Needed: 300 decks a year for the electronics in the base of an indoor robot.

Datum: centre of the base; x left, y to the rear.
- Clamped between posts with M8 studs at x ±50, y ±64.
- Carries one board with M3 fixings 72 x 90 apart at the centre, and two with fixings 66 x 74 apart at x ±130, y -5.
- Carries a rail with 1 kg of devices, on M5 screws at x -134.2 and 139.2, y 128. A hand may press on it with 50 N.
- Cable grommets for 22 mm holes at (±66, 0), (0, -63) and (±110, 66).
- The outer body comes down over the deck. In front, its inner wall passes at y -84 on the centreline and y -67 at x ±185. Elsewhere it leaves at least a squarish oval, of exponent 2.7, 240 to each side and 200 behind.
- Batteries slide in below, 13 under the deck, so nothing may hang down there.

A flat plate does all of this, so the deck is laser-cut from 3 mm aluminium 5052 and needs no bends. The rail's end screw lies 64 behind and 89 outside the nearest post, so 110 from it. A 50 N press there, with the devices' 10 N, bends the plate at the post with 60 x 110 / 150 = 44 MPa, counting only 100 mm of its width. 5052-H32 yields at about 160 MPa.

The outline follows the body. The front edge is straight at y -78 between x ±70, then runs back to y -58 at the sides, which keeps it clear of the wall that comes down past it. The rear corners are rounded by 60 to stay inside the oval.

Plain screws would need loose nuts under the deck, just above the batteries. Instead, twelve standoffs are clinched into 4.2 mm holes and two M5 nuts into 6.4 mm holes; the nuts stand only 2 below the deck. These holes are drilled, because clinching needs a true bore. The boards can then be changed from above.

The laser leaves sharp edges, and a hand that reaches for the boards or the rail would meet them. So the outline is chamfered by 0.3 all round, above and below, before the standoffs go in. The holes for the standoffs and nuts are left as drilled, because a chamfer there would take away the metal that grips them.

The part in FreeCAD (millimetres):

```python
"""Middle deck. Its underside lies at z = 0; x and y are measured from the centre of the base."""

import FreeCAD as App
import Part
from FreeCAD import Vector

RAIL_Y = 64
PILLAR_X = 50
DECK_T = 3
PILLARS = [(x, y) for y in (-RAIL_Y, RAIL_Y) for x in (PILLAR_X, -PILLAR_X)]
DECK_FRONT = (70, -78, -58)  # half width and y of the straight, y at the sides: the outer body's front wall comes down past it
MIDDLE_DECK = (185, 172, 60)
GROMMET_HOLE = 22
MIDDLE_WAYS = [(66, 0), (-66, 0), (0, -63), (110, 66), (-110, 66)]
STANDOFF_D = 4.2
MAIN_HOLES = (72, 90)
DRIVER_HOLES = (66, 74)
DRIVER_X = 130
DRIVER_Y = -5
DIN_Y = 128
DIN_SCREWS = (-134.2, 139.2)
SIDES = (1, -1)  # left, right
CLEAR = {3: 3.4, 4: 4.5, 5: 5.5, 6: 6.6, 8: 9}  # clearance holes, ISO 273
CLINCH_HOLE = 6.4  # for an M5 self-clinching nut
EDGE_BREAK = 0.3  # on the outline, which hands meet


def corners(pitch, x=0, y=0):
    return [(x + s * pitch[0] / 2, y + t * pitch[1] / 2) for s in SIDES for t in SIDES]


DRIVER_PLACES = [(s * DRIVER_X, DRIVER_Y) for s in SIDES]
MIDDLE_STANDOFFS = corners(MAIN_HOLES) + [c for p in DRIVER_PLACES for c in corners(DRIVER_HOLES, *p)]


def deck(half, back, radius):
    straight, front, side = DECK_FRONT
    points = [(straight, front), (half, side), (half, back), (-half, back), (-half, side), (-straight, front)]
    outline = Part.makePolygon([Vector(x, y, 0) for x, y in points + points[:1]])
    body = Part.Face(outline).extrude(Vector(0, 0, DECK_T))
    for y, r in ((back, radius), (side, 8)):
        upright = [e for e in body.Edges
                   if abs(e.CenterOfMass.z - DECK_T / 2) < 0.01 and abs(e.CenterOfMass.y - y) < 0.01]
        body = body.makeFillet(r, upright)
    return body


plate = deck(*MIDDLE_DECK)
rims = [e for e in plate.Edges if abs(e.CenterOfMass.z - DECK_T / 2) > 1]
plate = plate.makeChamfer(EDGE_BREAK, rims)  # not the holes: the clinched pieces need their full grip

holes = []
for d, places in (
    (CLEAR[8], PILLARS),
    (GROMMET_HOLE, MIDDLE_WAYS),
    (STANDOFF_D, MIDDLE_STANDOFFS),
    (CLINCH_HOLE, [(x, DIN_Y) for x in DIN_SCREWS]),
):
    for x, y in places:
        holes.append(Part.makeCylinder(d / 2, DECK_T + 2, Vector(x, y, -1)))

result = plate.cut(holes)
Part.show(result)
```
